Twenty keels a year are needed for an underwater crawler, each running fore and aft beneath its frame to join three cross rails, carry the inner edges of two thruster shelves and hold movable trim weights. With y from midships and z from the ground, the rails end against its inner face at y -380, 0 and 380, each with two M6 screws 20 mm apart at z 152; the shelves rest on it at z 176 with M5 screws at y ±324 and ±350; each weight has two M6 bolts 50 mm apart and must move in 50 mm steps between y 50 and 250 at either end; and a lead clip needs an M4 screw at y 125, z 169. The middle rail presses down with up to 120 N, and nothing may hang below z 120.

The keel is a shallow beam with many bolts and should weigh nothing in water. Routed HDPE, 10 mm thick, suits it.

Its top edge is set by the shelves at z 176. I let it reach down to z 130, which makes it 46 mm high. Between the shelf screws at y ±324, 120 N at the middle gives 120 × 648/4 = 19 N m. On 10 × 46²/6 = 3,527 mm³ that is 5.5 MPa.

The length of 810 mm leaves 15 mm beyond the outermost rail screws. Ten 6.6 mm holes in a row, 50 mm apart in each half, let the weights move without drilling. The shelf screws come down into the top edge and turn into steel cross dowels 24 mm below it, since a thread in the plastic wouldn't last. The corners are R3.

The part in build123d (millimetres):

```python
"""Keel, drawn flat in side view: x is the brief's y, y is the brief's z, and the thickness lies along z."""

from collections import namedtuple
from build123d import *

PITCH = {2: 0.4, 3: 0.5, 4: 0.7, 5: 0.8, 6: 1, 8: 1.25, 10: 1.5, 12: 1.75, 16: 2, 20: 1.5}
CORE = {2: 1.6, 3: 2.5, 4: 3.3, 5: 4.2, 6: 5, 8: 6.8, 10: 8.5, 12: 10.2, 16: 14, 20: 18.5}
CLEAR = {2: 2.4, 3: 3.4, 4: 4.5, 5: 5.5, 6: 6.6, 8: 9, 10: 11}
POINT = 0.3  # height of a 118 degree drill point, in diameters
RUN_OUT = 3  # pitches drilled below a blind thread
Bore = namedtuple("Bore", "at along d depth tapped through sink", defaults=(False, False, 0))
DOWEL_HOLE = 10.2
DOWEL_REACH = 24
DOWEL_PAST = 16
Dowel = namedtuple("Dowel", "edge along m reach through", defaults=(DOWEL_REACH, 0))
FRONT = (0, -1, 0)
UP = (0, 0, 1)
DOWN = (0, 0, -1)
SIDES = (-1, 1)
DECK_T = 10
KEEL_Z = 130
RAIL_Y = 380
RAIL_Z = 152
RAIL_SCREWS = 20
RAIL_YS = (-RAIL_Y, 0, RAIL_Y)
WEIGHT_Z = 148
WEIGHT_STEP = 50
KEEL_L = 810
SHELF_Z = 176
SHELF_KEEL_YS = (324, 350)
KEEL_CLIP = (125, 169)


def axis_at(at, along, x_dir=None):
    return Plane(origin=at, z_dir=along, x_dir=x_dir).location


def broken(stations):
    """(diameter, z, chamfer) stations of a turned wall as (radius, z) points, with the chamfers cut."""
    corners = [Vector(s[0] / 2, s[1]) for s in stations]
    points = []
    for k, (corner, station) in enumerate(zip(corners, stations)):
        if len(station) < 3:
            points.append(corner)
        else:
            points += [corner + (other - corner).normalized() * station[2] for other in (corners[k - 1], corners[(k + 1) % len(corners)])]
    return [(round(p.X, 4), round(p.Y, 4)) for p in points]


def half_section(stations):
    with BuildSketch(Plane.XZ) as sketch:
        with BuildLine():
            Polyline(*broken(stations), close=True)
        make_face()
    return sketch.sketch


def drill(bores):
    """Plain and tapped holes; a blind one ends in the drill's point."""
    tools = []
    for b in bores:
        core = CORE[b.d] if b.tapped else b.d
        floor = b.depth + (RUN_OUT * PITCH[b.d] if b.tapped else 0)
        wall = [(b.sink, -1), (b.sink, 0), (b.d, (b.sink - b.d) / 2)] if b.sink else [(b.d, -1)]
        if b.through:
            wall += [(b.d, b.depth + 1), (0, b.depth + 1)]
        else:
            wall += [(b.d, b.depth), (core, b.depth)] * b.tapped + [(core, floor), (0, floor + POINT * core)]
        tools.append(axis_at(b.at, b.along) * Solid.revolve(half_section([(0, -1), *wall]).face(), 360, Axis.Z))
    add(tools, mode=Mode.SUBTRACT)


def through(points, d, t, tapped=False, sink=0):
    """Holes down through a plate that lies from z = 0 to t."""
    return [Bore((x, y, t), DOWN, d, t, tapped, True, sink) for x, y in points]


def dowel_seat(dowel):
    return Vector(dowel.edge) + Vector(dowel.along) * dowel.reach


def dowel_holes(dowels, t):
    """The hole across a sheet that each cross dowel lies in, and its screw's hole from the edge."""
    return through([tuple(dowel_seat(d))[:2] for d in dowels], DOWEL_HOLE, t) + [
        Bore(d.edge, d.along, CLEAR[d.m], d.through or d.reach + DOWEL_PAST, through=bool(d.through)) for d in dowels]


def rounded(corners, r):
    with BuildSketch() as sketch:
        with BuildLine():
            Polyline(*corners, close=True)
        make_face()
        if r:
            fillet(sketch.vertices(), r)
    return sketch.sketch


def box_corners(x, y):
    return [(x[0], y[0]), (x[1], y[0]), (x[1], y[1]), (x[0], y[1])]


def about(middle, size):
    return middle - size / 2, middle + size / 2


KEEL_SCREWS = [(y + k * RAIL_SCREWS / 2, RAIL_Z) for y in RAIL_YS for k in SIDES]
KEEL_WEIGHT_HOLES = [(end * k * WEIGHT_STEP, WEIGHT_Z) for end in SIDES for k in range(1, 6)]
KEEL_HOLES = through(KEEL_SCREWS + KEEL_WEIGHT_HOLES, CLEAR[6], DECK_T) + through([KEEL_CLIP], CLEAR[4], DECK_T)
KEEL_DOWELS = [Dowel((end * y, SHELF_Z, DECK_T / 2), FRONT, 5) for end in SIDES for y in SHELF_KEEL_YS]
KEEL_EDGE_HOLES = dowel_holes(KEEL_DOWELS, DECK_T)


def keel_outline():
    return rounded(box_corners(about(0, KEEL_L), (KEEL_Z, SHELF_Z)), 3)


with BuildPart() as keel:
    extrude(keel_outline(), DECK_T, dir=UP)
    drill(KEEL_HOLES + KEEL_EDGE_HOLES)

result = keel.part
```
